On a driverless truck each driven wheel hangs on a swinging arm, and this part links the arm's pivot block to the wheel's hollow spindle. Seen from the axle, 62.5 mm above the floor, the block's front face lies 72.3 mm to the rear and is 66 mm high. The spindle has a locating spigot of 68 mm, a flange of 98 mm and six M6 threads on an 86 mm circle. A 60 mm gearbox passes through the middle, and its 80 mm square motor adapter sits 1 mm off the inboard face. The wheel's load of 2.3 kN acts about 40 mm outboard. Nothing may come lower than 13 mm above the floor, and the axle must be parallel to the pivot. 600 a year.

The load acts to one side, so the part is twisted as well as bent. A 12.7 mm plate of S355 does both jobs. At the block it is 58 mm high: 2.3 kN x 72 mm gives 23 MPa in bending, and 92 N·m of twist about 34 MPa in shear. The 58 mm leaves 4 mm above and below on the block's face for the weld.

Round the spindle the outline is a circle of R55, which leaves material outside the screws. A full circle would hang 7.5 mm above the floor, so top and bottom are cut flat at 48 mm and the plate ends 14.5 mm up.

The six screws enter from inboard, and their heads are countersunk because the motor adapter is only 1 mm away. The profile is laser-cut. The spindle's spigot enters the 68 mm seat by only 5 mm and just centres it; the flange on the plate's outboard face sets the axle's direction. So after welding the arm is clamped on that face, and the seat and the block's pivot bore are both bored in that one set-up, which makes the axle true to the pivot whatever the weld has pulled.

The part in build123d (millimetres):

```python
"""Rocker plate, lying flat: origin on the axle, X to the front, Z outboard from the inboard face."""

import math
from build123d import *

T_ARM = 12.7
T_KNUCKLE = 25.4
LEAD_IN = 0.5
CLEAR = {3: 3.4, 4: 4.5, 5: 5.5, 6: 6.6, 8: 9}
SINK = 2.24  # ISO 10642 head, in thread diameters
X, Y, Z = Vector(1, 0, 0), Vector(0, 1, 0), Vector(0, 0, 1)
DOWN = (Align.CENTER, Align.CENTER, Align.MAX)
AXLE_X = 145
ROCKER_R = 55
ROCKER_FLAT = 48
ROCKER_NECK = 58
SPINDLE_PCD = 86
SPINDLE_SPIGOT = 68
ROCKER_X = 60


def put(at, z=Z, x=None):
    """A place whose Z points along z, and its X along x."""
    z = Vector(z)
    return Location(Plane(Vector(at), x_dir=x or (X if abs(z.X) < 0.9 else Y), z_dir=z))


def bore(d, depth):
    """A flat-bottomed hole down from the current locations."""
    Cylinder(d / 2, depth, align=DOWN, mode=Mode.SUBTRACT)


def sunk(d, mouth, depth):
    """A hole with a 90 degree countersink."""
    bore(d, depth)
    Cone(d / 2, mouth / 2, (mouth - d) / 2, align=DOWN, mode=Mode.SUBTRACT)


def screw_seat(m, depth):
    sunk(CLEAR[m], SINK * m, depth)


def reamed(d, depth):
    sunk(d, d + 2 * LEAD_IN, depth)


def ring_of(pcd, count, start=0):
    return [(pcd / 2 * math.cos(math.radians(start + 360 * k / count)), pcd / 2 * math.sin(math.radians(start + 360 * k / count))) for k in range(count)]


SPINDLE_HOLES = ring_of(SPINDLE_PCD, 6)

root = ROCKER_X + T_KNUCKLE / 2 - AXLE_X
with BuildPart() as plate:
    with BuildSketch():
        Circle(ROCKER_R)
        Polygon((root, -ROCKER_NECK / 2), (-20, -ROCKER_FLAT), (-20, ROCKER_FLAT), (root, ROCKER_NECK / 2), align=None)
        Rectangle(4 * ROCKER_R, 2 * ROCKER_FLAT, mode=Mode.INTERSECT)
    extrude(amount=T_ARM)
    with Locations((0, 0, T_ARM)):
        reamed(SPINDLE_SPIGOT, T_ARM)
    with Locations(*[put((x, y, 0), -Z) for x, y in SPINDLE_HOLES]):
        screw_seat(6, T_ARM)

result = plate.part
```
